- Circuit board of a small quadcopter: it carries all the electronics and must be light.
- Datum: midpoint of four support posts at x = ±9.5, y = ±11 (mm, tail +x, right +y). 1.4 screws pass through board and posts.
- Two 1.2 dowels at x = -5, y = ±12.6 locate it.
- Battery socket underneath, 7 wide, from x = -23.6 to -18.6, with 1.0 pins at x = -22.6, y = ±1.5.
- Slide switch underneath at x = 0, y = 17.5, with three 0.6 pins at 2.5 pitch along x.
- An antenna wire, 0.5 over its insulation, is soldered in by its bare core at x = 4.8, y = -9.6.
- The chassis walls stay below the board's underside up to x = ±16.8, and from there slope up past it. Ahead of that they close in to 14.2 apart at x = -25.
- Motor leads climb past the two front corners, near x = -16, y = ±12.5.
- Make 50,000 a year.

One board of 0.8 mm FR4 carries everything, and the outline follows from what surrounds it.

- **Body:** 33 x 26 mm. Each end stops 0.3 mm short of where the chassis walls start to rise.
- **Nose:** 10 mm wide, out to x = -25. It brings the battery socket's pins onto the board and still passes between the walls.
- **Right tab:** out to y = 20, for the switch.
- **Left tab:** out to y = -15.5. Without the tabs the dowel holes, which reach y = ±13.25, would break through the body's edge at 13.
- **Corners:** cut off by 3.5 mm, which lets the motor leads up at the front.

The dowel holes are 1.3 mm, only 0.1 over the dowels, and the screw holes 1.6 mm. So the dowels set the position and the screws only clamp. The dowels lie 5 mm ahead of the middle, so the board can't be set down back to front.

The model, in CadQuery:

```python
"""Flight board."""

import cadquery as cq

LEFT = -1
RIGHT = 1
POST_PITCH = (19, 22)
BATTERY, BATTERY_CAP, BATTERY_X = (40, 18, 8), 1.6, 7
BELLY_WALL = 0.8
PEG_D = 1.2
DOWEL_AT = (-2, 12.6)
BOARD_X = 3
BOARD_T = 0.8
BOARD_L, BOARD_W, BOARD_CORNER, BOARD_TAB_L, BOARD_TAB_Y = 33, 26, 3.5, 12, {LEFT: 15.5, RIGHT: 20}
BOARD_NOSE, BOARD_NOSE_W = -25, 10
BOARD_HOLE_D, DOWEL_HOLE_D = 1.6, PEG_D + 0.1
POWER_PITCH = 3
POWER_PIN_HOLE = 1.1
POWER_PLUG = (4, 5.4, 2.8)
SWITCH_Y, SWITCH_PITCH, SWITCH_HOLE = 17.5, 2.5, 0.8
ANTENNA_AT = (4.8, -9.6)
ANTENNA_HOLE = 0.5
DOWELS = [(DOWEL_AT[0], side * DOWEL_AT[1]) for side in (RIGHT, LEFT)]
BAY_FRONT = BATTERY_X - BATTERY[0] / 2 - BATTERY_CAP
POCKET_PLAY = 0.1
SOCKET_MOUTH = BAY_FRONT - BELLY_WALL - 2 * POCKET_PLAY
POWER_PINS_X = SOCKET_MOUTH - POWER_PLUG[0] - BOARD_X


def board_outline():
    """Its nose carries the battery's socket, and its right tab the switch."""
    x, y, tab, nose = BOARD_L / 2, BOARD_W / 2, BOARD_TAB_L / 2, BOARD_NOSE_W / 2
    right, left = ([(BOARD_NOSE, nose - 1), (BOARD_NOSE + 1, nose), (-x - 1.5, nose), (-x, nose + 1.5), (-x, y - BOARD_CORNER), (BOARD_CORNER - x, y), (-tab - 2, y), (-tab, BOARD_TAB_Y[side]),
                    (tab, BOARD_TAB_Y[side]), (tab + 2, y), (x - BOARD_CORNER, y), (x, y - BOARD_CORNER)] for side in (RIGHT, LEFT))
    return [*right, *((x, -y) for x, y in reversed(left))]


result = (
    cq.Workplane("XY")
    .polyline(board_outline())
    .close()
    .rarray(*POST_PITCH, 2, 2)
    .circle(BOARD_HOLE_D / 2)
    .pushPoints([(x - BOARD_X, y) for x, y in DOWELS])
    .circle(DOWEL_HOLE_D / 2)
    .pushPoints([(POWER_PINS_X, side * POWER_PITCH / 2) for side in (RIGHT, LEFT)])
    .circle(POWER_PIN_HOLE / 2)
    .pushPoints([(i * SWITCH_PITCH, SWITCH_Y) for i in (-1, 0, 1)])
    .circle(SWITCH_HOLE / 2)
    .pushPoints([ANTENNA_AT])
    .circle(ANTENNA_HOLE / 2)
    .extrude(BOARD_T)
)
```
